Water drips and stray fingers must be kept off the guides and screw that move the slide deck of a laboratory printing robot. The cover rests only on two end plates, each 9 mm thick, whose middles are 545 mm apart and whose tops carry M3 threads, 7 mm deep, 25 mm either side of the centre line. Measured from those tops, a carriage passes 2 mm below along the whole length, its two risers come up with their inner faces 65 mm from the centre line, and the deck slides by 6 mm above.

With support only at the ends, sag decides the sheet. A 3 mm aluminium plate, 128 mm wide, weighs 10.2 N/m and sags 5 × 10.2 × 0.536⁴ / (384 × 19.9) = 0.55 mm, well inside the 2 mm over the carriage. Steel of 1.5 mm would sag about 2.1 mm and rub.

The width leaves 1 mm to each riser. At 554 mm the cover ends flush with the outer faces of the end plates. Its top lies 3 mm under the deck, so the four M3 screws are countersunk flush.

It is laser-cut from 5052-H32, brushed, countersunk in a jig and powder coated; a flat plate needs no folding. It is a guard and no shelf: a push of about 10 N in the middle brings it down on to the carriage.

CAD program (build123d, mm):

```python
"""X cover."""

from functools import cache
from build123d import *

UP = (0, 0, 1)


def both(half, about=0):
    return (about - half, about + half)


def grid(us, vs):
    return [(u, v) for u in (us if isinstance(us, (tuple, list)) else [us]) for v in (vs if isinstance(vs, (tuple, list)) else [vs])]


clearance = {2.5: 2.9, 3: 3.4, 4: 4.5, 5: 5.5, 6: 6.6}
way_cover_t, way_cover_screws = 3, both(25)
beam_l = 536
beam_half = 64
x_end_t = 9


def seats(way, level, points):
    """Places on the face that looks toward way and lies at level; points are in the other two axes."""
    k = [abs(c) for c in way].index(1)
    return [Plane(origin=(*p[:k], level, *p[k:]), x_dir=(0, 1, 0) if k == 0 else (1, 0, 0), z_dir=way).location for p in points]


def turned(*profile):
    """A solid about Z through the corners (diameter, z)."""
    corners = [(0, profile[0][1]), *profile, (0, profile[-1][1])]
    return Solid.revolve(Face(Wire.make_polygon([(d / 2, 0, z) for d, z in corners])), 360, Axis.Z)


def bore(way, level, points, *profile):
    """Holes through the corners (diameter, depth)."""
    tool = turned(*((d, -depth) for d, depth in profile))
    add([at * tool for at in seats(way, level, points)], mode=Mode.SUBTRACT)


def countersunk(m, way, level, points, depth):
    bore(way, level, points, (2.24 * m, 0), (clearance[m], (2.24 * m - clearance[m]) / 2), (clearance[m], depth))


def way_cover(length, width, end_t):
    with BuildPart() as part:
        with BuildSketch():
            RectangleRounded(length, width, 1.5)
        extrude(amount=way_cover_t)
        countersunk(3, UP, way_cover_t, grid(both((length - end_t) / 2), way_cover_screws), way_cover_t)
    return part.part


@cache
def make_x_cover():
    return way_cover(beam_l + 2 * x_end_t, 2 * beam_half, x_end_t)


result = make_x_cover()
```
